- We need a fore-and-aft prop under the turntable's support tube, inside a washer's tank.
- Datum: table's axis, y to the rear; heights from the floor.
- Support tube: 80 square, corners R8, crossing at y -40 to 40, height 328 to 408. A 100 mm round boss is welded on top of it.
- Ends: tank front at y -467; cabinet back at y 467, lower edge at 335.
- Drain pan above: underside 425 at the axis, falling 2° to the rear; it wants support.
- Tank floor: top at 106, with a skid below it from y 50 to 150.
- Heater bundles, 48 across, cross at height 170, at y 100 and y 330.
- Keep 150 mm free above the rest of the floor for a rake.
- Load: 3335 N, up to 200 mm off the axis.
- Detergent with inhibitor, 60 to 80 °C.
- Quantity: 150 a year.

A plate on edge is deep in the load's direction and thin where solution and rake must pass. I cut it from 8 mm S235 by laser, so slot, leg and sloping top cost nothing extra.

The tube lies in an 80.3 mm slot. Below it 58 mm of plate remain. With the load 200 mm forward, the front end takes 3335 × 300/567 = 1764 N, which gives 1764 × 427 / (8 × 58²/6) = 168 MPa, even if the tube carried nothing itself. Beside the slot the plate is cut down to 400, which leaves 8 mm under the boss for its weld.

One leg, 120 mm wide, stands over the skid. The front heater passes through it in a 60 mm hole. With the load to the rear the leg takes at most 3335 × 667/567 = 3.9 kN, or 8 MPa on the 60 × 8 left beside the hole.

Clear of the leg and its corners the underside is at 270 or higher, 164 mm above the floor. It rises to 335 at the ends, where bending fades. R40 corners ease the load into the leg.

The part in CadQuery (millimetres):

```python
"""Cross beam. A plate on edge under the drain pan. It cradles the support tube (BEAM) and stands on the tank floor, over the skid."""

import math
import cadquery as cq

HALF = 470  # half the width, and the table's axis to the front and back
WALL = 3
FLOOR_T = 6
BEND_R = 3
INNER = HALF - WALL
TANK_Z = 100
BACK_TONGUE = (80, 335)  # width and foot of the tongue that takes the cross beam
FIT_UP = 0.3  # gap at a welded joint
SKID_Y = (100, 965)
BEAM = (80, 4)
BEAM_TOP = 408
CROSS_BEAM_T, CROSS_BEAM_Z = 8, 270
CROSS_LEG_W, CROSS_LEG_R, HEATER_PASS = 120, 40, 60
PAN_Z, PAN_SLOPE = 425, 2  # underside of the drain pan on the table's axis
BOSS_D = 100
HEATER_AT = [(100, 170), (330, 170)]


def under_pan(y):
    """The height of the drain pan's underside."""
    return PAN_Z - y * math.tan(math.radians(PAN_SLOPE))


slot, relief, leg = (BEAM[0] + FIT_UP) / 2, BOSS_D / 2 + BEND_R, CROSS_LEG_W / 2
seat, shoulder = BEAM_TOP - BEAM[0], BEAM_TOP - 2 * BEAM[1]
haunches = [(SKID_Y[0] + side * leg, CROSS_BEAM_Z) for side in (-1, 1)]
foot = [haunches[0], *((y, TANK_Z + FLOOR_T) for y, _ in haunches), haunches[1]]
notch = [(relief, shoulder), (slot, shoulder), (slot, seat)]
cradle = [(relief, under_pan(relief)), *notch, *((-y, z) for y, z in notch[::-1]), (-relief, under_pan(-relief))]
outline = [(-INNER, BACK_TONGUE[1]), (-leg, CROSS_BEAM_Z), *foot, (INNER, BACK_TONGUE[1]), (INNER, under_pan(INNER)), *cradle, (-INNER, under_pan(-INNER))]

haunch_edges = cq.selectors.BoxSelector(
    (-CROSS_BEAM_T, haunches[0][0] - 1, CROSS_BEAM_Z - 1),
    (CROSS_BEAM_T, haunches[1][0] + 1, CROSS_BEAM_Z + 1),
)
beam = (
    cq.Workplane("YZ")
    .polyline(outline)
    .close()
    .moveTo(*HEATER_AT[0])
    .circle(HEATER_PASS / 2)  # the front heater passes through the leg
    .extrude(CROSS_BEAM_T / 2, both=True)
    .edges("|X")
    .edges(haunch_edges)
    .fillet(CROSS_LEG_R)
)

result = beam
```
